Cover for the round opening at the elbow of a painting robot's arm. Cables turn behind it, and it is opened to service them.

From the arm's machined pad, on the opening's centre:
- Pad 216 mm across, opening 172 mm.
- Six M6 threads on a 200 mm circle, evenly spaced. A gasket, 1.6 mm thick when tightened, lies on the pad.
- The cables may bow outward: keep 25 mm above the pad free over the middle 110 mm.
- Paint hoses pass outside, 45 mm above the pad, and must not touch.
- Clean air inside, up to 100 mbar over the booth.
- Overspray settles on it and is wiped off with solvent, so no sharp inner corners.
- As light as is practical, at 600 a year.

Cables need depth in the middle and the gasket needs a flat rim, so the cap is a shallow round dish. At 600 a year, spinning it over a simple former costs less than a set of press tools. 5052-H32 spins well and bears solvent.

The sheet is 3 mm. The dish is 28 mm deep inside and its wall slopes at 45°, an easy shape to spin in one go. Its flat middle is about 110 mm wide. With the gasket it stands 33 mm above the pad, so the hoses have 12 mm to spare.

The rim reaches the pad's full 216 mm. Its flat part starts near 180 mm, which leaves the six screw heads on the 200 mm circle clear of the bend. All bends have an inner radius of 6 mm, so a cloth gets into them. The screw holes are drilled in a jig after spinning, since they would be pulled out of place before it.

CAD program (OpenSCAD, mm):

```openscad
// Elbow cap. z = 0 is the rim's underside, which lies on the gasket, 1.6 above the arm's pad; z rises away from the arm.

$fn = 96;
eps = 0.5;

CLEARANCE = 6.6;  // M6
BROKEN_EDGE = 0.4;
ELBOW_OPENING = 172;
ELBOW_CAP = 216;
CAP_THICK = 3;
CAP_HEIGHT = 28;
CAP_BEND = 6;

spots_diameter = 200;
spots_count = 6;
spots_first = 30;

// The corners of a spun cap's inside, from its middle to its rim.
function cap_section(diameter, opening) = [
    [0, CAP_HEIGHT],
    [opening / 2 - CAP_HEIGHT, CAP_HEIGHT],
    [opening / 2, 0],
    [diameter / 2, 0]
];

// An arc in a 45 degree corner; the radius is positive at the crown, negative at the rim.
function bend(corner, radius, first, last, count = 16) = [
    for (k = [0:count])
        let (angle = first + (last - first) * k / count)
        corner + radius * [cos(angle) - tan(22.5), sin(angle) - 1]
];

inside = cap_section(ELBOW_CAP, ELBOW_OPENING);
outside = [
    for (k = [0:3])
        inside[k] + [k > 0 && k < 3 ? CAP_THICK * tan(22.5) : 0, CAP_THICK]
];

module section() {
    polygon(concat(
        [inside[0]],
        bend(inside[1], CAP_BEND, 90, 45),
        bend(inside[2], -(CAP_BEND + CAP_THICK), 45, 90),
        [inside[3],
         outside[3] - [0, BROKEN_EDGE],
         outside[3] - [BROKEN_EDGE, 0]],
        bend(outside[2], -CAP_BEND, 90, 45),
        bend(outside[1], CAP_BEND + CAP_THICK, 45, 90),
        [outside[0]]
    ));
}

module cap() {
    difference() {
        rotate_extrude($fn = 360)
            section();
        for (k = [0:spots_count - 1])
            rotate([0, 0, spots_first + 360 * k / spots_count])
                translate([spots_diameter / 2, 0, -eps])
                    cylinder(d = CLEARANCE, h = CAP_THICK + 2 * eps);
    }
}

cap();
```
